Four sheathed leads, 11.6 mm across as a bundle, pass through the hollow input shaft of a robot's forearm drive. The shaft spins at up to 2,500 rpm; the leads only twist with the forearm, 190° either way. Keep them apart.

Measure rearward from the floor of a recess in the forearm hub. The recess is 42.0 mm across and 7.7 mm deep, with a 24 mm hole onward through the hub. The drive's output face closes it at 8.2 mm and turns with the forearm; its opening is 36.6 mm. The spinning shaft, bore 29 mm, runs from 8.7 to 93.2 mm. From the rear, a fixed guide tube of 17 mm outside diameter reaches in to 87.7 mm; it bends sideways behind that, so nothing may pass 99 mm. The leads are greased. The part must stay put without any access after assembly. One per arm, 200 arms a year.

The part is a thin tube that stands still relative to the forearm while the shaft spins round it. I choose acetal, turned from rod: it slides well against greased cable sheaths, and a light touch on the shaft would do no harm.

The tube is 27 mm outside, which leaves 1 mm all round in the 29 mm shaft. Its 23 mm bore gives the leads room to twist and clears the tip of the 17 mm guide by 3 mm, less where the guide begins to bend. At 95.2 mm long it reaches 2 mm past the shaft's end and overlaps the guide by 7.5 mm, so the leads never meet the spinning edge.

A head 8 mm thick holds it. At 42.08 mm it presses lightly into the recess, and the drive's output face, 0.2 mm away, keeps it captive. That needs no screw or glue. The rear mouth has a 0.8 mm chamfer inside, which helps the guide tube in.

The model, in FreeCAD:

```python
"""Cable sleeve. Its head is captive between the forearm's hub and the output of the forearm drive, J4. z runs forward along the drive's axis; the floor of the hub's recess is at z = 172.2"""

import FreeCAD as App
import Part
from FreeCAD import Vector

LEAD = 0.8  # lead-in of seats and pilots
J4_UNIT_AT = 116
J4_UNIT_LENGTH = 45
HUB_FROM = J4_UNIT_AT + J4_UNIT_LENGTH
SLEEVE, SLEEVE_BORE, SLEEVE_HEAD, SLEEVE_FROM = 27, 23, (42, 8), 77


def turned(profile):
    """A profile of (radius, height) turned about the z axis."""
    points = [Vector(radius, 0, height) for radius, height in profile]
    face = Part.Face(Part.makePolygon(points + points[:1]))
    return face.revolve(Vector(0, 0, 0), Vector(0, 0, 1), 360)


head, seat = SLEEVE_HEAD[0] / 2 + 0.04, HUB_FROM + 3.2
sleeve = turned([
    (SLEEVE_BORE / 2 + LEAD, SLEEVE_FROM),
    (SLEEVE / 2, SLEEVE_FROM),
    (SLEEVE / 2, seat),
    (head, seat),
    (head, seat + SLEEVE_HEAD[1] - LEAD),
    (head - LEAD, seat + SLEEVE_HEAD[1]),
    (SLEEVE_BORE / 2, seat + SLEEVE_HEAD[1]),
    (SLEEVE_BORE / 2, SLEEVE_FROM + LEAD),
])

result = sleeve
Part.show(result)
```
